Hardened pins, 1.5 mm m6, carry the gears of a small servo, and their ends need seats in glass-filled nylon bosses. Design the insert for one pin end. The boss is 4.7 mm across with a blind seat 3.0 mm in diameter and 1.55 mm deep, its mouth chamfered by 0.2 mm. At stall a pin end pushes sideways with up to 85 N. The gears turn on the pin and rub on the insert's outer face with a ring 2.6 mm across, or at one of the ends with a wider toothed face; they must not touch the boss. At assembly the pin has to find its way in unseen, and it must slide in by hand. Each servo has four such ends, which makes 120,000 a year.

Brass turns quickly from bar at 120,000 a year and makes a good thrust face against greased gears. In the bare plastic, with the same chamfer at the mouth and 0.15 mm on the pin's own end, the pin would bear on 1.2 mm and press with 85 / (1.5 x 1.2) = 47 MPa; through a 3 mm bush, which bears on the 1.15 mm between the seat's chamfer and its own, this nearly halves, to 85 / (3 x 1.15) = 25 MPa.

The outside is 3.03 mm, 0.03 tight in its seat, with a fine straight knurl that holds it. A 0.2 mm chamfer starts the press. At 1.7 mm long, the bush stands 0.15 mm out of the seat, so the gears rub on brass only.

The bore is reamed to 1.51 mm, just over the m6 pin, so the pin slips in by hand but hardly tilts. A 90-degree countersink widens the mouth by 0.3 mm a side to guide the pin in, and still leaves a flat ring from 2.1 mm outward for the thrust. The end face is turned in the same holding as the outside, so it stands square.

The model, in OpenSCAD:

```openscad
// Pin bush. The chamfered end at z = 0 goes into the seat; the pin enters the countersunk end. A fine straight knurl holds it; it is drawn smooth

$fn = 96;

pin_slip_bore = 1.51;
bush_d = 3;
bush_l = 1.7;
bush_tight = 0.03;
bush_mouth = 0.3;
lead_in = 0.1;

module bush() {
    r = (bush_d + bush_tight) / 2;
    bore_r = pin_slip_bore / 2;
    chamfer = 2 * lead_in;

    rotate_extrude()
        polygon([
            [bore_r, 0],
            [r - chamfer, 0],
            [r, chamfer],
            [r, bush_l],
            [bore_r + bush_mouth, bush_l],
            [bore_r, bush_l - bush_mouth]
        ]);
}

bush();
```
